- At each pitch joint of a small robot arm, a servo drives one side. This part gives the other side its fixed axle point, on the servo's bottom.
- Datum: the servo's output axis where it meets the bottom face, x along the body.
- Servo bottom: 41 x 20 mm, from x = -10 to 31. Four M2 countersunk case screws at x = -6.8 and 27.8, y = -6.8 and 6.8.
- Axle: a brass bush of 7.9 mm diameter and 4.6 mm length, centred on the axis, its end 4.1 mm above the servo. An M3x8 screw through the bush holds it.
- A link turns on the bush; its near face is 4.75 mm above the servo at the closest.
- Load: 5 N radial, swinging half a turn.
- Needed: 6,000 a year.

The part is a thin plate with one high boss. Milling it would turn about half of a 4.6 mm blank into chips, so at 6,000 a year I die-cast it in A380, with 2 degrees of draft on the edges.

The plate covers the servo's bottom, 41 x 20 mm, and is 2 mm thick. Its four screw holes are countersunk. The 12 mm boss rises to 4.6 mm, which leaves the link 0.15 mm.

A seat 0.5 mm deep centres the bush. It is 7.94 mm wide at its floor and opens to 8.2 mm, so the casting releases and the bush finds its way in. The M3 hole is drilled and tapped through the 4.1 mm below the seat. The M3x8 screw uses 3.4 mm of it and stops 0.7 mm short of the servo.

The model, in CadQuery:

```python
"""Axle plate."""

import cadquery as cq

m3 = 3
lead_in = 0.3
servo_near, servo_far, servo_w = -10, 31, 20
servo_mid, servo_l = (servo_near + servo_far) / 2, servo_far - servo_near
case_screws = [(x, y) for x in (servo_near + 3.2, servo_far - 3.2) for y in (-6.8, 6.8)]
hub_hole_d = 8
axle_plate_t, axle_boss_d, axle_boss_top, axle_seat_depth = 2, 12, 4.6, 0.5


def axle_plate_casting():
    outline = cq.Sketch().rect(servo_l, servo_w).vertices().fillet(1.5)
    plate = cq.Workplane("XY", origin=(servo_mid, 0, 0)).placeSketch(outline).extrude(axle_plate_t, taper=2)

    profile = (
        cq.Sketch()
        .polygon([
            (0, axle_plate_t),
            (axle_boss_d / 2 + 0.2, axle_plate_t),
            (axle_boss_d / 2, axle_boss_top),
            (0, axle_boss_top),
            (0, axle_plate_t),
        ])
        .vertices(">Y and (not <X)")
        .chamfer(lead_in)
    )
    boss = cq.Workplane("XZ").placeSketch(profile).revolve(360, (0, 0, 0), (0, 1, 0))

    seat = cq.Solid.makeCone(
        hub_hole_d / 2 - 0.03,
        hub_hole_d / 2 + 0.1,
        axle_seat_depth,
        pnt=cq.Vector(0, 0, axle_boss_top - axle_seat_depth),
    )

    return (
        plate.union(boss)
        .edges(cq.selectors.RadiusNthSelector(-1))
        .fillet(0.5)
        .cut(cq.Workplane(obj=seat))
        .copyWorkplane(cq.Workplane("XY", origin=(0, 0, axle_plate_t)))
        .pushPoints(case_screws)
        .cskHole(2.3, 4.5, 90)
    )


casting = axle_plate_casting()
result = casting.cut(cq.Workplane("XY").circle(m3 / 2).extrude(axle_boss_top))
```
